Holds a lift motor's plate above the deck of a robot arm. Origin: on the deck below the motor's axis; x points toward the quill.
- Deck: M5 threads at (0, ±49), 12 deep.
- The motor plate lies at height 90 and slides along x. It is clamped by M5 screws at (0, ±36) and drawn by two M4 screws from +x at y ±36, height 74.
- The motor's pulley hangs between, 43 across, down to height 64. Its belt runs out toward +x at height 81 and pulls 110 N.
- A second motor stands on the -x side. Its M4 adjusting screw comes through from +x, at y 22 and height 10, must find a thread here and pushes back toward +x with 90 N.
- Room: 57 mm each side of the middle, but 49 above height 51; along x, from -27 to +48.
- 400 a year, indoors.

The pulley has to hang between the clamping points, which gives two towers on a common foot. One block of 6061, milled in profile and drilled from three sides, holds all the threads in fixed relation. Bent sheet would need added nuts and would give under the belt.

The towers are 14 mm wide and stand 58 apart, so the pulley has 7.5 mm on each side. The block is 20 mm thick along the pull. Over the 65 mm from sill to belt, each tower sees 55 × 65 / 933 = 4 MPa and bends by less than 0.01 mm, so the belt stays tight.

Between the towers the block drops to a 16 mm sill, just high enough to carry the adjusting screw's thread. Feet 11 mm high reach out to ±55 for the deck screws. Tipping asks (110 × 81 + 90 × 10) / 10 = 980 N of the two M5 together, far below their preload.

CAD program (build123d, mm):

```python
"""Motor bridge. Here x runs from the arm's elbow axis, so the motor's axis stands at x = 145.1; y and z are as in the brief."""

import math
from build123d import *

OUTER_LINK = 300
PITCH = {3: 0.5, 4: 0.7, 5: 0.8, 6: 1, 8: 1.25}
TAP_DRILL = {3: 2.5, 4: 3.3, 5: 4.2, 6: 5, 8: 6.8}
CLEAR = {3: 3.4, 4: 4.5, 5: 5.5, 6: 6.6, 8: 9}
COUNTERBORE = {4: 8, 5: 9.5}
AXIS = [(0, 0)]
UP = (Align.CENTER, Align.CENTER, Align.MIN)


def both_sides(*points):
    """Each place and its mirror image across the x axis."""
    return [(x, side * y) for x, y in points for side in (1, -1)]


HTD_5M = dict(name="HTD 5M", pitch=5, land=0.572, back=1.168, depth=2.16, root=1.6, tip=0.48)
LIFT_MOTOR_TEETH, LIFT_NUT_TEETH, LIFT_BELT = 24, 32, 90  # 5M, 9 wide: transmits 100 N at the motor's peak torque, of 150 allowed
ROLL_MOTOR_Y = 22


def pitch_radius(form, teeth):
    return teeth * form["pitch"] / (2 * math.pi)


def centres(form, belt, teeth_1, teeth_2):
    """The distance between two pulleys that a belt of so many teeth gives."""
    r1, r2, length = pitch_radius(form, teeth_1), pitch_radius(form, teeth_2), belt * form["pitch"]
    distance = length / 2
    for _ in range(20):
        lean = math.asin((r1 - r2) / distance)
        distance = (length - r1 * (math.pi + 2 * lean) - r2 * (math.pi - 2 * lean)) / (2 * math.cos(lean))
    return distance


LIFT_MOTOR = (OUTER_LINK - centres(HTD_5M, LIFT_BELT, LIFT_MOTOR_TEETH, LIFT_NUT_TEETH), 0)
ROLL_SCREW_H = 10
BRIDGE_T, BRIDGE_HALF, BRIDGE_FOOT, BRIDGE_SILL, BRIDGE_H = 20, 55, 10, 16, 90
BRIDGE_FROM = LIFT_MOTOR[0] - BRIDGE_T / 2
TOWER_Y, TOWER_W, SPOT_DEPTH = 36, 14, 1
BRIDGE_SCREWS, LIFT_CLAMPS = both_sides((LIFT_MOTOR[0], 49)), both_sides((LIFT_MOTOR[0], TOWER_Y))
LIFT_SCREW_DROP = 16


def rounds(d, start, end, points=AXIS, plane=Plane.XY, mode=Mode.ADD):
    """Round bosses from one height of the plane to another."""
    with Locations(*[plane.location * Pos(x, y, min(start, end)) for x, y in points]):
        Cylinder(d / 2, abs(end - start), align=UP, mode=mode)


def holes(d, start, end, points=AXIS, plane=Plane.XY):
    rounds(d, start, end, points, plane, Mode.SUBTRACT)


def drill_depth(m, thread):
    return thread + 3 * PITCH[m]


def tapped(m, mouth, thread, points=AXIS, plane=Plane.XY):
    """Blind threads; a negative length runs down from the mouth."""
    holes(m, mouth, mouth + thread, points, plane)
    holes(TAP_DRILL[m], mouth, mouth + math.copysign(drill_depth(m, abs(thread)), thread), points, plane)


def outline(points):
    """A polygon; a third number at a corner is its radius."""
    with BuildSketch() as shape:
        turn = sum(a[0] * b[1] - a[1] * b[0] for a, b in zip(points, [*points[1:], points[0]]))
        Polygon(*[p[:2] for p in (points if turn > 0 else points[::-1])], align=None)
        for x, y, r in (p for p in points if len(p) == 3):
            fillet(shape.vertices().sort_by_distance((x, y, 0))[0], r)
    return shape.sketch


def symmetric(points, axis="x"):
    """Half an outline, completed across the x or the y axis."""
    sx, sy = (1, -1) if axis == "x" else (-1, 1)
    return outline([*points, *[(sx * p[0], sy * p[1], *p[2:]) for p in points[::-1]]])


def pull(sketch, start, end, plane=Plane.XY, mode=Mode.ADD):
    extrude(plane.offset(start) * sketch, amount=end - start, dir=plane.z_dir, mode=mode)


def moved(points, centre):
    return [(x + centre[0], y + centre[1]) for x, y in points]


ALONG = Plane(origin=(0, 0, 0), x_dir=(0, 1, 0), z_dir=(1, 0, 0))  # sketch in y and z; heights run to +x
LIFT_SLOTS = both_sides((0, TOWER_Y))
LIFT_TAB_HOLES = [(y, -LIFT_SCREW_DROP) for _, y in LIFT_SLOTS]


def bridge_outline():
    """Two towers, between which the lift motor's pulley runs."""
    inside, outside = TOWER_Y - TOWER_W / 2, TOWER_Y + TOWER_W / 2
    return symmetric([(BRIDGE_HALF, 0), (BRIDGE_HALF, BRIDGE_FOOT + SPOT_DEPTH, 1), (outside, BRIDGE_FOOT + SPOT_DEPTH, 3.5), (outside, BRIDGE_H, 1), (inside, BRIDGE_H, 1),
        (inside, BRIDGE_SILL, 6)], "y")


CLAMP_THREAD, TENSION_THREAD = 10, 12
BRIDGE_ROLL_SCREW, BRIDGE_LIFT_SCREWS = [(ROLL_MOTOR_Y, ROLL_SCREW_H)], moved(LIFT_TAB_HOLES, (0, BRIDGE_H))

front = BRIDGE_FROM + BRIDGE_T
with BuildPart() as bridge:
    pull(bridge_outline(), BRIDGE_FROM, front, ALONG)
    holes(CLEAR[5], 0, BRIDGE_FOOT, BRIDGE_SCREWS)
    holes(COUNTERBORE[5], BRIDGE_FOOT, BRIDGE_SILL, BRIDGE_SCREWS)
    tapped(5, BRIDGE_H, -CLAMP_THREAD, LIFT_CLAMPS)
    tapped(4, front, -TENSION_THREAD, BRIDGE_LIFT_SCREWS, ALONG)
    holes(4, front - TENSION_THREAD, front, BRIDGE_ROLL_SCREW, ALONG)
    holes(CLEAR[4], BRIDGE_FROM, front - TENSION_THREAD, BRIDGE_ROLL_SCREW, ALONG)

result = bridge.part
```
